Background: a desoldering pump is cocked by pushing a knob at its rear with the thumb, up to a hundred times a day. Take the knob's front face, which meets the pump's cap at full push, as the datum.

- Rod: its 4 mm collar ends 0.3 mm behind the datum. From there an M3 stud runs 4.4 mm further, its first 1 mm relieved to 2.3 mm. The joint is never undone.
- Cap: 20 mm across, with a flat rear face. The knob must not stick out beyond it, so the pump slips into its pocket.
- Length available: 15 mm.
- Thumb force up to 100 N, taken by the cap at the end of travel; knocks of 50 N from the side.
- It should be light and comfortable on a bare thumb.
- 30,000 a year.

A bare thumb pushing 100 N wants a broad, smooth end. The knob is 18.5 mm across, inside the cap's 20 mm, and its rear is a shallow dome 1.2 mm high with a 0.3 mm chamfer at the rim. That spreads the push to about 0.4 MPa.

Aluminium 6061-T6 keeps it light and holds a thread. The underside is turned and tapped on the bar, the crown is finished in soft jaws, and the piece is tumbled and anodised red.

The rod's collar sits in a recess 4.5 mm wide and 0.3 mm deep. The M3 thread runs to 5.45 mm, past the stud's end at 4.7 mm, so the collar seats before the stud bottoms. Threadlocker holds the joint. The tapping hole ends at 6.2 mm and leaves 0.8 mm under the dome, so the thumb feels no hole.

The front face is 14.3 mm across, with a bevel out to the rim. The knob is 7 mm long.

The part in OpenSCAD (millimetres):

```openscad
// Knob. z = 0 is the face that meets the cap.

$fn = 96;

KNOB_THREAD_D = 3;
KNOB_THREAD_P = 0.5;
KNOB_D = 18.5;
KNOB_FACE_D = 14.3;
KNOB_BEVEL_L = 2.7;
KNOB_RIM_L = 3.1;
KNOB_CHAMFER = 0.3;
KNOB_CROWN = 1.2;
KNOB_L = KNOB_BEVEL_L + KNOB_RIM_L + KNOB_CROWN;
KNOB_SEAT_D = 4.5;
KNOB_SEAT_DEPTH = 0.3;
KNOB_TAP_DEPTH = 5.45;
KNOB_HOLE_DEPTH = 6.2;

rim_end = KNOB_BEVEL_L + KNOB_RIM_L;
crown_edge = KNOB_D / 2 - KNOB_CHAMFER;
crown_r = (crown_edge^2 + KNOB_CROWN^2) / (2 * KNOB_CROWN);
crown_angle = asin(crown_edge / crown_r);
crown_steps = 24;

eps = 0.01;

module blank() {
    // from the rim's chamfer up to the top of the crown
    crown = [
        for (i = [0 : crown_steps])
            let (a = crown_angle * (1 - i / crown_steps))
            [crown_r * sin(a), KNOB_L - crown_r * (1 - cos(a))]
    ];

    rotate_extrude()
        polygon(concat(
            [
                [0, 0],
                [KNOB_FACE_D / 2, 0],
                [KNOB_D / 2, KNOB_BEVEL_L],
                [KNOB_D / 2, rim_end - KNOB_CHAMFER]
            ],
            crown
        ));
}

// blind hole that opens at z = 0
module bore(d, depth) {
    translate([0, 0, -eps])
        cylinder(d = d, h = depth + eps);
}

module knob() {
    difference() {
        blank();
        bore(KNOB_SEAT_D, KNOB_SEAT_DEPTH);
        bore(KNOB_THREAD_D, KNOB_TAP_DEPTH);
        bore(KNOB_THREAD_D - KNOB_THREAD_P, KNOB_HOLE_DEPTH);
    }
}

knob();
```
